- Swing arm of one robot wheel, alike at six places; 60 a year. Soil, dust.
- Datum: pivot axis along y, x outboard, z up.
- Pivot: fixed 8 mm steel sleeve, 65.8 long. Swing 23° up, 32° down.
- Wheel at x = 88: 75 N.
- Gearmotor 24.8 mm, x = 16 to 70, leads behind; 7 mm bush, face screws M3 at y = ±8.5. It comes out downward.
- Half-round cap below z = 0; screws at x = 22 (from below) and 52 (from above), y = ±20.5.
- Stops: chassis sheet at z = 37 to 39, with a notch from x = 7 to the sheet's end at x = 32, y = ±20; the notch's edge at x = 7 for bump, the sheet's underside for droop.
- End axles: spring hook in a 6 mm bush, x = 0, z = 25, y = 13 to 23; its coil moves inboard within y = ±9. Limit cable 1.2 mm at x = -19, z = 25.
- Middle axle: coil, bore 24, y = -17 to -32; its upright leg pushes outboard at x = 15, z = 20 to 26, with up to 5.8 N m.

One piece must hold a motor, a pivot, two kinds of spring and two stops. Printed PA12 makes that without tools, and runs on a steel sleeve.

The motor lies in a 25.2 mm trough, open below, with walls of 3.4 to 4.4 mm. The slot for its bush is open downward too, so the motor drops out with the arm still on its pivot. Ears beside the trough take the cap's screws.

The pivot bore is 8.3 mm and 65.2 mm long, which leaves 0.6 mm end play on the sleeve. Its inboard half is cut away within y = ±10 for the moving coil.

A 4 mm fin carries the spring eye, thickened to 10 mm for the bush, with a spare hole on each side. The fin's horn is the bump stop: 75 x 88 / 38 = 174 N on 4 x 2 mm is 22 MPa. Its tail lies flat under the sheet at full droop.

For the middle axle one pivot end is a 22 mm mandrel, and a broad-footed anvil meets the spring's leg.

CAD program (OpenSCAD, mm):

```openscad
// Motor housing.

$fn = 96;

AXLE_Z = 62;
PIVOT_X = 28;
BUMP = 23;
DROOP = 32;
PIN_D = 8;
PIN_PLAY = 0.2;
SLEEVE_D = 14;
BLOCK_R = 8;
MOTOR_D = 24.8;
MOTOR_FACE = 70;
MOTOR_HOLES = 17;
HOUSING_R = 17;
HOUSING_NECK_R = 16;
HOUSING_STEP = 42;
HOUSING_BACK = 8;
END_WALL = 3;
EARS_X = [22, 52];
EAR_Y = 20.5;
EAR_R = 4.5;
EAR_H = 5;
EAR_BOSS = 8;
LEAD_X = 13;
LEAD_Y = 7;
FIN_Y = 13;
FIN_T = 4;
FIN_TOP = 31;
HORN_W = 9;
HORN_OVER = 3;
TAIL_LEVER = 16;
HOOK_Z = 25;
HOOK_PITCH = 9;
EYE_L = 10;
LIMIT_HOLE = [-19, 25];
COIL_ROOM = 10;
MANDREL_D = 22;
ANVIL_YS = [-26.5, -10];
ANVIL_ZS = [20, 26];
ANVIL_FOOT = 31;
MIDDLE_SPRING = [4, 14];  // wire, mean coil radius
BUSH_D = 6;
SHEET = 2;
SECTION_W = 70;
SECTION_TOP = 101;
NOTCH_X = 35;
M3_CLEAR = 3.4;
PILOT_LARGE = 2.3;
LEAD_IN = 0.6;
PRINT_PLAY = 0.3;
eps = 0.01;

// Rotations that point a cylinder along an axis.
X = [0, 90, 0];
Y = [-90, 0, 0];
MINUS_Y = [90, 0, 0];
Z = [0, 0, 0];

// A box between the given limits.
module block(xs, ys, zs) {
    translate([xs[0], ys[0], zs[0]])
        cube([xs[1] - xs[0], ys[1] - ys[0], zs[1] - zs[0]]);
}

// Cylinders that start at the points and run along way.
module rods(points, way, d, length) {
    for (p = points)
        translate(p) rotate(way) cylinder(d = d, h = length);
}

// Cutters for bores whose mouths are at the points.
module bores(points, way, d, length) {
    for (p = points)
        translate(p) rotate(way) translate([0, 0, -eps])
            cylinder(d = d, h = length + eps);
}

// Chamfers the mouth of a bore that starts at the point and runs along way.
module lead_in(at, way, d) {
    translate(at) rotate(way) translate([0, 0, -eps])
        cylinder(r1 = d / 2 + LEAD_IN + eps, r2 = d / 2 - LEAD_IN, h = 2 * LEAD_IN + eps);
}

// Extrudes an outline in x and z between two values of y.
module upright(ys) {
    translate([0, ys[1], 0]) rotate([90, 0, 0])
        linear_extrude(ys[1] - ys[0]) children();
}

// The stepped tube round the motor, between two places along it.
module housing_tube(start, end, bevel = 0.8) {
    rods([[start, 0, 0]], X, 2 * HOUSING_NECK_R, HOUSING_STEP - start);
    rotate(X) rotate_extrude()
        polygon([
            [0, HOUSING_STEP], [HOUSING_R, HOUSING_STEP],
            [HOUSING_R, end - bevel], [HOUSING_R - bevel, end], [0, end]
        ]);
}

// The two pairs of ears, so high above the parting.
module housing_ears(inner, outer) {
    heights = [inner, outer];
    for (i = [0, 1])
        linear_extrude(heights[i]) hull()
            for (y = [-EAR_Y, EAR_Y])
                translate([EARS_X[i], y]) circle(EAR_R);
}

INNER_EARS = [for (y = [-EAR_Y, EAR_Y]) [EARS_X[0], y, 0]];
OUTER_EARS = [for (y = [-EAR_Y, EAR_Y]) [EARS_X[1], y, 0]];
PIN_L = SECTION_W - 2 * SHEET - PIN_PLAY;
HOUSING_W = PIN_L - 2 * PRINT_PLAY;
COIL_X = (MANDREL_D + MIDDLE_SPRING[0]) / 2 - MIDDLE_SPRING[1];  // its load holds the middle spring against the mandrel

function turned(p, a) = [p[0] * cos(a) - p[1] * sin(a), p[0] * sin(a) + p[1] * cos(a)];

// The spring fin. At full bump its horn meets the edge of the section's notch;
// at full droop its tail lies flat under the top.
module fin_outline() {
    edge = NOTCH_X - PIVOT_X;
    top = SECTION_TOP - AXLE_Z;
    horn = [for (x = [edge + HORN_W, edge]) turned([x, top + HORN_OVER], -BUMP)];
    tail = turned([-TAIL_LEVER, top - SHEET], DROOP);
    throat = (edge + FIN_TOP * sin(BUMP)) / cos(BUMP);
    knee = (FIN_TOP * cos(DROOP) - top + SHEET) / sin(DROOP);
    polygon([
        [-BLOCK_R, 0], [horn[0][0], 0], horn[0], horn[1],
        [throat, FIN_TOP], [knee, FIN_TOP], tail, tail - [0, FIN_T]
    ]);
}

end = MOTOR_FACE + END_WALL;
eye_x = HOOK_PITCH + BUSH_D;
nose = COIL_X + MIDDLE_SPRING[1] + MIDDLE_SPRING[0] / 2;
flank = EARS_X[0] - EAR_R;
low = ANVIL_ZS[0];
high = ANVIL_ZS[1];
side = FIN_Y + FIN_T;

module pivot_block() {
    difference() {
        upright([-side, side]) {
            circle(BLOCK_R);
            translate([0, -BLOCK_R]) square([HOUSING_BACK - 1, 2 * BLOCK_R]);
        }
        // the end spring swings in here as a pair of arms rolls
        block([-BLOCK_R - eps, 0], [-COIL_ROOM, COIL_ROOM], [-BLOCK_R - eps, BLOCK_R + eps]);
    }
}

module mandrel() {
    length = HOUSING_W / 2 - side;
    translate([0, -side, 0]) rotate(MINUS_Y) rotate_extrude()
        polygon([
            [0, 0], [MANDREL_D / 2, 0], [MANDREL_D / 2, length - LEAD_IN],
            [MANDREL_D / 2 - LEAD_IN, length], [0, length]
        ]);
}

difference() {
    union() {
        difference() {
            housing_tube(HOUSING_BACK - END_WALL, end);
            block([HOUSING_BACK, MOTOR_FACE], [-20, 20], [-20, 0]);
        }
        housing_ears(EAR_BOSS, EAR_H);
        pivot_block();
        rods([[0, side, 0]], Y, SLEEVE_D, HOUSING_W / 2 - side);
        mandrel();
        upright([FIN_Y, FIN_Y + FIN_T]) fin_outline();
        block([-eye_x, eye_x], [FIN_Y, FIN_Y + EYE_L], [2 * HOOK_Z - FIN_TOP, FIN_TOP]);
        // anvil: it pushes the middle spring's short leg, and leaves it when the wheel drops
        upright(ANVIL_YS)
            polygon([
                [flank, 0], [ANVIL_FOOT, 0], [ANVIL_FOOT, EAR_BOSS], [EARS_X[0], high],
                [nose, high], [nose, low], [flank, low + nose - flank]
            ]);
    }

    rods([[HOUSING_BACK, 0, 0]], X, MOTOR_D + 0.4, MOTOR_FACE - HOUSING_BACK);

    // slot for the shaft's bush, and the face screws
    translate([MOTOR_FACE - eps, 0, 0]) rotate([90, 0, 90])
        linear_extrude(END_WALL + 2 * eps) {
            hull()
                for (z = [-20, 0])
                    translate([0, z]) circle(d = 7.4);
            for (y = [-MOTOR_HOLES / 2, MOTOR_HOLES / 2])
                translate([y, 0]) circle(d = M3_CLEAR);
        }

    bores([[0, -HOUSING_W / 2, 0]], Y, PIN_D + PRINT_PLAY, HOUSING_W + eps);
    lead_in([0, -HOUSING_W / 2, 0], Y, PIN_D + PRINT_PLAY);
    lead_in([0, HOUSING_W / 2, 0], MINUS_Y, PIN_D + PRINT_PLAY);
    bores([for (x = [-HOOK_PITCH, 0, HOOK_PITCH]) [x, FIN_Y, HOOK_Z]], Y, BUSH_D, EYE_L + eps);
    bores([[LIMIT_HOLE[0], FIN_Y, LIMIT_HOLE[1]]], Y, 2, FIN_T + eps);
    bores([for (y = [-LEAD_Y, LEAD_Y]) [LEAD_X, y, 0]], Z, 3.5, HOUSING_R);
    bores(INNER_EARS, Z, PILOT_LARGE, EAR_BOSS + 2);
    bores(OUTER_EARS, Z, M3_CLEAR, EAR_H + eps);
}
```
